Three of these brackets hold a steel bar that keeps racks straight as they cross a chain conveyor on an outdoor vehicle, and we need 120 a year. Taking the conveyor's middle plane and its steel beam's top as datums, the beam's side is 20 mm out, a steel deck lies on the beam and reaches 62 mm out, a returning chain runs below with its top at −62 mm, and the bar, 40 mm wide, has its underside at +34 mm and its guiding edge 107 mm out; the rack's feet pass at +30 mm anywhere inside that edge. A rack pushes the bar outward 40 mm above the datum, and the bracket nearest its end takes about 4 kN.

The bracket has to leave the beam under the deck, above the returning chain, and then climb to the bar without touching the rack's feet. A single flat profile does that, laser-cut from 10 mm S235 and welded to beam, deck and bar.

The lower arm is 40 mm high, from the datum down, so it clears the chain by 22 mm. The push acts 60 mm above the arm's middle: 4 kN × 60 mm = 240 N m. On 10 × 40 mm that is 90 MPa in bending and 10 in tension, fair for S235.

Past the deck's edge the top slopes up and reaches +26 mm at the guiding edge, 4 mm under the rack's feet. The neck there is about 29 mm wide, and its lever to the push is shorter. The head gives the bar a seat 27 mm long, starting flush with the guiding edge, so no corner of the bracket projects into the rack's way.

The model, in CadQuery:

```python
"""Guide bracket. x runs out from the conveyor's middle plane, and y up from the road: the beam's top is at y = 360."""

import cadquery as cq

FRAME_TOP = 250
LOAD_Z = 390
UNIT_X = 456
UNIT_BEAM = (40, 100, 4)
UNIT_FOOT = (176, 100, 8)
SHIM_T = 2  # under the conveyor's feet, as drawn; the shims fitted set its height, and the bracket keeps its shape
UNIT_BEAM_LOW = FRAME_TOP + SHIM_T + UNIT_FOOT[2]
UNIT_BEAM_TOP = UNIT_BEAM_LOW + UNIT_BEAM[1]
UNIT_DECK = (124, 1350, 6)
GUIDE_X = 349
GUIDE_Z = 394
GUIDE_BRACKET_T = 10

near, face, top = UNIT_BEAM[0] / 2, UNIT_X - GUIDE_X, UNIT_BEAM_TOP
piece = (
    cq.Workplane("XY")
    .polyline([(near, top - 40), (face + 11, top - 40), (face + 11, top - 4), (face + 27, top + 12), (face + 27, GUIDE_Z), (face, GUIDE_Z), (face, LOAD_Z - 4),
               (UNIT_DECK[0] / 2 + 4, top), (near, top)])
    .close()
    .extrude(GUIDE_BRACKET_T)
)

result = piece
```
